The battery socket of a drone needs a firm seat under the battery tray, because students will tug at the plug. Assume 50 N, pulled straight back.

The socket is a panel-mount XT60. Its keyed body is 15.6 x 8.1 mm, and its flange is 34 wide, 16 high and 2.5 mm thick, with two M3 holes 25 mm apart. Its axis lies level, 9 mm below the tray, with the mouth facing rearward. Take the flange's rear face as datum. The 4 mm tray has two M3 holes, 4.5 mm ahead of the datum and 22 mm to each side.

The floor is 47 mm below the tray. We need 100 a year.

The tug decides the layout. The socket goes in from the front, its mouth passes through a wall, and its flange bears on the wall's front face. Pulling the plug then presses the flange against the wall and doesn't load the socket's screws.

The wall is 3 mm thick and hangs from two ears 3.5 mm thick. The 50 N acts 9 mm below the tray, which makes 450 N mm. The tray screws sit 7.5 mm ahead of the wall's rear edge, so they share 60 N, or 30 N each.

The wall is 36 mm wide at the bottom, just beyond the flange, and widens to 53 mm at the ears. The keyed opening has 0.3 mm of play all round. A wall, ears and a keyed hole in one small piece suit printing in PA12 at this number. It hangs 17 mm deep, far from the floor.

The part in FreeCAD (millimetres):

```python
"""Plug holder. A wall that hangs from two ears. The socket's mouth passes it from the front, and its flange bears on y = 0."""

import FreeCAD as App
import Part
from FreeCAD import Vector

M3_HOLE = 3.2
XT60 = (15.6, 16, 8.1, 7.2, 3.5, 2.4, 0.8, 8, 8)
XT60_DROP = 9
XT60_FLANGE = (34, 16, 2.5)
XT60_BOLT_X = 12.5
HOLDER_WALL, HOLDER_W, HOLDER_EAR_W = 3, 36, 8.8
HOLDER_BOLT_X, HOLDER_BOLT_Y = 22, 4.5  # the screws stand clear of the battery's sides
MOUNT_EAR_T = 3.5


def xz_face(points):
    """A flat face on y = 0 from its (x, z) corners."""
    corners = [Vector(x, 0, z) for x, z in points]
    return Part.Face(Part.makePolygon(corners + corners[:1]))


def xt_section(kind, grow=0.0):
    """The keyed section of an XT housing."""
    width, _, height, _, _, bevel, *_ = kind
    x, z = width / 2 + grow, height / 2 + grow
    c = bevel + 0.5 * grow
    return xz_face([(-x, -z), (x - c, -z), (x, -z + c), (x, z - c), (x - c, z), (-x, z)])


def ear(x):
    """An ear with a round end and its screw hole, centred on x."""
    r = HOLDER_EAR_W / 2
    a, b = Vector(x - r, 0, 0), Vector(x + r, 0, 0)
    c, d = Vector(x + r, HOLDER_BOLT_Y, 0), Vector(x - r, HOLDER_BOLT_Y, 0)
    top = Vector(x, HOLDER_BOLT_Y + r, 0)
    outline = Part.Wire([
        Part.LineSegment(a, b).toShape(),
        Part.LineSegment(b, c).toShape(),
        Part.Arc(c, top, d).toShape(),
        Part.LineSegment(d, a).toShape(),
    ])
    body = Part.Face(outline).extrude(Vector(0, 0, -MOUNT_EAR_T))
    hole = Part.makeCylinder(M3_HOLE / 2 + 0.1, MOUNT_EAR_T, Vector(x, HOLDER_BOLT_Y, -MOUNT_EAR_T))
    return body.cut(hole)


reach, depth = HOLDER_BOLT_X + HOLDER_EAR_W / 2, XT60_DROP + XT60_FLANGE[1] / 2
through = Vector(0, -HOLDER_WALL, 0)

part = xz_face([
    (-reach, 0), (-reach, -MOUNT_EAR_T), (-HOLDER_W / 2, -depth),
    (HOLDER_W / 2, -depth), (reach, -MOUNT_EAR_T), (reach, 0),
]).extrude(through)
part = part.multiFuse([ear(-HOLDER_BOLT_X), ear(HOLDER_BOLT_X)]).removeSplitter()

mouth = xt_section(XT60, 0.3).translated(Vector(0, 0, -XT60_DROP)).extrude(through)
part = part.cut(mouth)
for x in (-XT60_BOLT_X, XT60_BOLT_X):
    part = part.cut(Part.makeCylinder(M3_HOLE / 2 + 0.1, HOLDER_WALL, Vector(x, 0, -XT60_DROP), Vector(0, -1, 0)))

result = part
Part.show(result)
```
